This case holds a small quartz watch that hangs from a chain. Datum: the case's centre and the chain's mid-plane, front positive.

- Dial: 21.7 mm across, front face at +1.0, loaded from behind and kept from turning. It has a notch 1.6 mm wide on the chain's side, 10.4 mm from the centre. At least 18.7 mm stays visible, to the ends of its minute marks.
- Spacer: a plastic disc behind the dial, 21.6 mm across, kept from turning by a groove 1.7 mm wide in line with the dial's notch.
- Glass: 21.5 x 1 mm, underside at +2.9.
- Crown: 2.1 mm pipe with a seal 2.4 mm across, at -0.5, 90° from the chain, on the left seen from the front with the chain up.
- Chain: 1.0 mm pin 16 mm from the centre, in a fork with a 2.9 mm gap, 2.6 mm at its tips. Pull 30 N.
- Back: a springy steel cup, 25.8 mm outside, rim at -2.1, inner floor at -3.9. A bead of 25.06 mm bore runs from the rim to -2.33, then the bore widens to 25.18. It snaps on, and comes off with a knife.
- Gasket: 23 mm bore, 0.6 mm cord, squeezed by the floor.
- Splashes and wiping. 100,000 a year.

The case must have a lug, a key against turning and a round bore, which a zinc die casting gives in one piece. The die parts through the lug's middle. The case is 26 mm across and chromed.

From behind, the dial enters a 21.9 mm bore and stops on a ledge round a 20.6 mm opening. A rib 1.4 mm wide on the lug side keeps it and the spacer from turning. The glass has its own ledge, with 0.08 mm round it for glue.

The lug is 2.3 mm wide, with a free 1.1 mm eye. Beside the eye about 3.1 mm² carries 30 N at 10 MPa.

The rear is turned after casting, since the snap needs hundredths. Three 23° lips, 25.14 mm across, stand on a 24.8 mm spigot; with 0.02 mm of chrome they catch the bead by 0.06 mm. Short lips let the cup bend instead of stretch. The gasket's shelf at -3.4 leaves it 0.5 mm. A notch 3 mm wide admits the knife. The crown's hole is 2.2 mm, with a small countersink for the seal.

The model, in CadQuery:

```python
"""Case."""

from math import cos, radians, sin, tan
import cadquery as cq

CASE_R = 13
CASE_FRONT, CASE_REAR = 4, -3.75
CASE_DRAFT = 2
CREASE_R, CREASE_Z = 11.85, 3  # where the bezel rises from the shoulder
SHOULDER_ROUND, BEZEL_ROUND = 1.05, 0.85
OPENING_R = 10.3
BORE_R = 10.95
LUG_W, LUG_R, LUG_Y = 2.3, 1.25, 16
KEY_W, KEY_R, KEY_H = 1.4, 10.55, 1.6  # rib that keeps dial and spacer from turning
STEP_Z, SPIGOT_R, TURN_STOCK = -2, 12.4, 0.2  # the back fits over a spigot and is stopped by this step
SHELF_Z, NECK_R = -3.4, 11.5  # the gasket's seat on the end of the spigot
LIPS, LIP_START, LIP_ARC = 3, 12, 20  # the back's skirt springs outward at three short lips, and inward between them
LIP_R, LIP_Z, LIP_LAND = 12.57, -2.37, 0.15  # crest between a long lead-in and a 45 degree catch
NOTCH_W, NOTCH_Z = 3, -1.6  # lets a blade under the skirt, outside the spigot and clear of the gasket
CRYSTAL_D = 21.5
CRYSTAL_Z = 2.9
GLUE_GAP = 0.08
DIAL_T = 0.4
DIAL_Z = 0.6
STEM_DROP = 1.1
STEM_Z = DIAL_Z - STEM_DROP
PIPE_HOLE = 2.2
PIPE_MOUTH = 2.4
EYE_D = 1.1


def lean(height, angle):
    return height * tan(radians(angle))


def polar(r, angle):
    return r * cos(radians(angle)), r * sin(radians(angle))


def cross_hole(y, d, z=0):
    """A hole across the whole piece, along x."""
    return cq.Workplane("YZ", origin=(-20, y, z)).circle(d / 2).extrude(40)


def case_casting():
    seat_r, ledge_z, step_z = CRYSTAL_D / 2 + GLUE_GAP, DIAL_Z + DIAL_T, STEP_Z - TURN_STOCK
    shoulder = (CASE_R - lean(CREASE_Z, CASE_DRAFT), CREASE_Z)
    bezel = (CREASE_R - 0.1, CASE_FRONT)
    points = [(CASE_R, 0), shoulder, (CREASE_R, CREASE_Z), bezel, (seat_r + 0.03, CASE_FRONT), (seat_r, CRYSTAL_Z),
              (OPENING_R + 0.05, CRYSTAL_Z), (OPENING_R, ledge_z), (BORE_R, ledge_z), (BORE_R + lean(ledge_z - CASE_REAR, 1.5), CASE_REAR),
              (SPIGOT_R - lean(step_z - CASE_REAR, CASE_DRAFT), CASE_REAR), (SPIGOT_R, step_z), (CASE_R + lean(step_z, CASE_DRAFT), step_z)]
    section = cq.Sketch().polygon([*points, points[0]])
    for corner, radius in ((shoulder, SHOULDER_ROUND), (bezel, BEZEL_ROUND)):
        section = section.reset().vertices(cq.selectors.NearestToPointSelector((*corner, 0))).fillet(radius)
    casting = cq.Workplane("XZ").placeSketch(section.reset()).revolve(360, (0, 0, 0), (0, 1, 0))

    lug = (
        cq.Workplane("XY", origin=(0, LUG_Y, 0))
        .rect(LUG_W, 2 * (LUG_Y - CREASE_R))
        .extrude(LUG_R, taper=CASE_DRAFT)
        .mirror("XY", union=True)
    )
    lug_side = cq.Workplane("YZ").center(LUG_Y - 3, 0).slot2D(6 + 2 * LUG_R, 2 * LUG_R).extrude(LUG_W, both=True)
    lug = (
        lug.intersect(lug_side)
        .edges()
        .filter(lambda e: abs(e.Center().x) > 1 and abs(e.Center().z) > 0.5 and e.Center().y > CASE_R)
        .fillet(0.25)
    )

    key = (
        cq.Workplane("XY", origin=(0, KEY_R + 0.5, ledge_z))
        .placeSketch(cq.Sketch().rect(KEY_W, 1).vertices().fillet(0.3).reset())
        .extrude(-KEY_H, taper=CASE_DRAFT)
    )
    casting = casting.union(lug).union(key)

    # lips, with stock for turning
    inner, outer = LIP_R - 3 * TURN_STOCK, LIP_R + TURN_STOCK
    lip = (
        cq.Workplane("XY", origin=(0, 0, step_z))
        .moveTo(inner, 0)
        .threePointArc(polar(inner, LIP_ARC / 2), polar(inner, LIP_ARC))
        .tangentArcPoint(polar(outer, LIP_ARC), relative=False)
        .threePointArc(polar(outer, LIP_ARC / 2), (outer, 0))
        .tangentArcPoint((inner, 0), relative=False)
        .close()
        .extrude(CASE_REAR - step_z, taper=3)
    )
    for k in range(LIPS):
        casting = casting.union(lip.rotate((0, 0, 0), (0, 0, 1), LIP_START + 360 * k / LIPS))

    notch = (
        cq.Workplane("XY", origin=(SPIGOT_R + 1, 0, step_z))
        .rect(2, NOTCH_W)
        .extrude(NOTCH_Z - step_z, taper=5)
    )
    return casting.cut(notch)


def spigot_profile():
    """Radius and height along the gasket's seat, the lead-in, the crest, the catch and the step."""
    return [(NECK_R, CASE_REAR), (NECK_R, SHELF_Z), (SPIGOT_R, SHELF_Z), (LIP_R, LIP_Z - LIP_LAND), (LIP_R, LIP_Z),
            (SPIGOT_R, LIP_Z + LIP_R - SPIGOT_R), (SPIGOT_R, STEP_Z), (CASE_R - 0.15, STEP_Z), (CASE_R, STEP_Z + 0.15)]


turning = (
    cq.Workplane("XZ")
    .polyline([*spigot_profile(), (CASE_R, CASE_REAR)])
    .close()
    .revolve(360, (0, 0, 0), (0, 1, 0))
)

result = (
    case_casting()
    .cut(turning)
    .cut(cross_hole(LUG_Y, EYE_D))
    .copyWorkplane(cq.Workplane("ZY", origin=(-CASE_R, 0, STEM_Z)))
    .pushPoints([(0, 0)])
    .cskHole(PIPE_HOLE, PIPE_MOUTH, 90, depth=CASE_R - OPENING_R)
)
```
